Close the top of a catamaran's port hull and carry the fittings that join it to the rest of the boat. One is needed a year.

Datum: hull centreline at the transom.
- The hull is 780 long and 100 wide, with a bow of two 35° facets rounded to 6. It comes in three lengths, glued together 266 and 488 ahead.
- Along its sides and bow, its top offers a flange 12 wide for glue.
- Two crossbars lie on the deck, 241 and 523 ahead. Each has two M5 screws, 12 inboard and 4 outboard of centre, into metal blocks below.
- M6 eye bolts stand on the centreline, 22 and 693 ahead, also into blocks.
- When the boat is lifted by this hull, a crossbar screw pulls up with as much as 300 N.
- Sun, splashes and wet hands are normal.

A flat plate 780 long is quickest from sheet, so this is 6 mm ABS, cut out and bevelled on the router, then painted. Being in one piece, it runs across both glued joints of the hull and ties the three lengths together.

Its outline matches the hull's, so the whole flange is covered with glue. The upper edge has a 4 mm bevel, which leaves 2 mm upright.

The holes are plain clearance: 5.5 for the four M5 screws and 6.6 for the two eye bolts. No thread is cut in the plastic. The 300 N pull goes into the metal blocks, which press up against the underside over their whole face. The offset screw pairs make this deck left-handed.

The model, in build123d:

```python
"""Port deck. x runs to port, y aft, z up from its underside; the transom is at y = 382."""

from math import radians, sin, tan
from build123d import *

SIDES = (1, -1)  # aft, forward
CLEAR = {2.5: 2.9, 3: 3.4, 4: 4.5, 5: 5.5, 6: 6.6}  # clearance holes
HULL_W = 100
HULL_L = 780
STERN_Y = 382
BOW_ANGLE = 35
NOSE_R = 6
DECK_T, DECK_BEVEL = 6, 4
NOSE_SETBACK = NOSE_R / sin(radians(BOW_ANGLE)) - NOSE_R
EYE_YS = (-311, 360)
BAR_Y = 141
BAR_BOLTS = (-12, 4)  # from the hull's middle, plus outboard


def hull_plan(inset, aft, length):
    """The deck's outline, so far inside its edge."""
    half, angle = HULL_W / 2 - inset, radians(BOW_ANGLE)
    apex = aft - length - NOSE_SETBACK + inset / sin(angle)
    shoulder = apex + half / tan(angle)
    with BuildSketch() as plan:
        Polygon((0, apex), (half, shoulder), (half, aft), (-half, aft), (-half, shoulder), align=None)
        fillet(plan.vertices().sort_by(Axis.Y)[0], NOSE_R)
    return plan.sketch


DECK_EYES = [(0, y) for y in EYE_YS]
DECK_BOLTS = [(x, s * BAR_Y) for s in SIDES for x in BAR_BOLTS]

with BuildPart() as plate:
    extrude(hull_plan(0, STERN_Y, HULL_L), DECK_T)
    chamfer(plate.edges().group_by(Axis.Z)[-1], DECK_BEVEL)
    with Locations(*DECK_EYES):
        Hole(CLEAR[6] / 2)
    with Locations(*DECK_BOLTS):
        Hole(CLEAR[5] / 2)

result = plate.part
```
